A robot's rear door has two thin plastic leaves, each 456 mm high, that meet in the middle. Each needs a stiffener behind its meeting edge: 2,000 a year in all. Heights are from the leaf's lower edge.

When shut, the stiffener rests against two fixed lips. One reaches up to height 9, the other down to 447. Both stand 15.5 mm behind the leaf's inner face, glue included. The sill is at -3, the roof at 459.

Two hinge arms end 20.2 mm from the door's centre line, at heights 8.2 and 412. Each has a peg, 5 mm across and 3 mm long, that points at the centre line and must enter your part, so that both arms line up. The pegs' axes lie 7.7 mm behind the leaf's inner face, glue included. Stay at least 3 mm from the centre line.

Someone will push the shut door with 125 N, perhaps on one leaf at half height.

Between leaf and lips there is room for a 15 mm section, so I take 15 mm square aluminium tube with a 1.5 mm wall. It is sawn from stock, needs no tool and gives a flat face to glue.

At 452 mm it runs from height 2 to 454. It overlaps each lip by 7 mm and clears sill and roof by 5 mm.

A 125 N push at mid-height, over 445 mm between the lips, gives 125 x 445 / 4 = 13.9 N m. The tube's section modulus is 332 mm³, so the stress is 42 MPa, and it bends by about 1.3 mm.

Two 5.2 mm holes take the pegs and set both hinge arms in line. They sit in the tube's side walls, at mid-depth, where bending stress is least. Drilled through both walls, they let the same piece serve the left and the right leaf.

CAD program (build123d, mm):

```python
"""Door stile. Stiffens the meeting edge of a leaf, from the sill's lip to the head's.

z points up from the tube's middle, which is at height 228 over the leaf's lower edge.
DOOR_Z and LINK_Z are heights over the floor; the leaf's lower edge is at 403 there.
"""

from build123d import *

BOND = 0.2
FAR = 1200
DOOR_Z = (403, 859)
LINK_Z = 825
STILE = 15
STILE_WALL = 1.5
STILE_L = 452
STILE_PEG = (5, 3)
HIGH = (Align.CENTER, Align.CENTER, Align.MAX)
ACROSS = Rot(-90, 0, 0)  # z along +y
DOOR_MID = sum(DOOR_Z) / 2


def holes(d, spots, depth=None):
    """Holes down the z of each spot: through all, or blind."""
    with Locations(*spots):
        Cylinder(d / 2, depth or 2 * FAR, align=HIGH if depth else Align.CENTER, mode=Mode.SUBTRACT)


SILL_Z = DOOR_Z[0] - 3
ARM_H = 20
ARM_MIDDLES = (SILL_Z + BOND + ARM_H / 2 + 1, LINK_Z - ARM_H / 2)

with BuildPart() as stile:
    with BuildSketch():
        Rectangle(STILE, STILE)
        Rectangle(STILE - 2 * STILE_WALL, STILE - 2 * STILE_WALL, mode=Mode.SUBTRACT)
    extrude(amount=STILE_L / 2, both=True)
    holes(STILE_PEG[0] + BOND, [Pos(0, 0, z - DOOR_MID) * ACROSS for z in ARM_MIDDLES])

result = stile.part
```
